Behind a telescope's 5.9 kg mirror, this cross bar carries two of its three supports. It spans the 456 mm between two 12 mm plywood walls. Use the mirror's axis and back face as datum: the bar's centre line passes 53 mm from the axis, and its top is 20 mm below the glass. The supports are M10 x 1 adjusting screws, 91.8 mm each side of the middle, each with 20 N on it and a lock nut below. Beside each one, 20 mm further along the bar in the same direction, stands a 4 x 24 mm pin whose top must be 4 mm below the glass. The tube tilts from upright to level, so the bar must not turn in the walls. Ten a year are needed, for use in dew.

Stock 30 x 15 mm bar in 6061 aluminium does this with sawing, drilling and tapping only, and black anodising keeps stray light down behind the mirror.

The 15 mm depth gives the M10 x 1 screws one and a half diameters of thread, so they run without wobble. It is also ample for stiffness: two loads of 20 N, each 136 mm from an end, bend the bar by about 0.1 mm at its middle.

Each end has two M5 threads, 15 mm deep and 16 mm apart. Screws through the plywood walls go into them, and a pair keeps the bar from turning where a single screw would let it roll as the tube tilts.

The pin holes are 4.1 mm across and 8 mm deep. A 24 mm pin then stands 16 mm above the bar, which puts its top 4 mm under the glass. Both pins lie on the same side of their screws, so the pattern is not symmetrical about the middle.

CAD program (CadQuery, mm):

```python
"""Middle cell bar.

The origin is midway along its underside, 53 mm from the mirror's axis
and 35 mm below the glass; y runs along the bar and z points to the mirror.
"""

from math import radians, sin
import cadquery as cq

THIN = 12
HALF = 240
INSIDE = HALF - THIN
LIFT_R = 106
GUIDE_R = 20
GUIDE_SEAT = (4.1, 8)
BAR_W = 30
BAR_T = 15
BAR_SCREW = 8
ADJUSTER_D = 10
LIFT_Y = LIFT_R * sin(radians(60))

adjusters = [-LIFT_Y, LIFT_Y]
bar = (
    cq.Workplane("XY")
    .box(BAR_W, 2 * INSIDE, BAR_T, centered=(True, True, False))
    .faces(">Z").workplane(origin=(0, 0, 0))
    .pushPoints([(0, y) for y in adjusters])
    .hole(ADJUSTER_D)
    .faces(">Z").workplane(origin=(0, 0, 0))
    .pushPoints([(0, y + GUIDE_R) for y in adjusters])
    .hole(*GUIDE_SEAT)
)
for end in ("<Y", ">Y"):
    bar = (
        bar.faces(end).workplane(origin=(0, 0, BAR_T / 2))
        .pushPoints([(-BAR_SCREW, 0), (BAR_SCREW, 0)])
        .hole(5, 15)
    )

result = bar
```
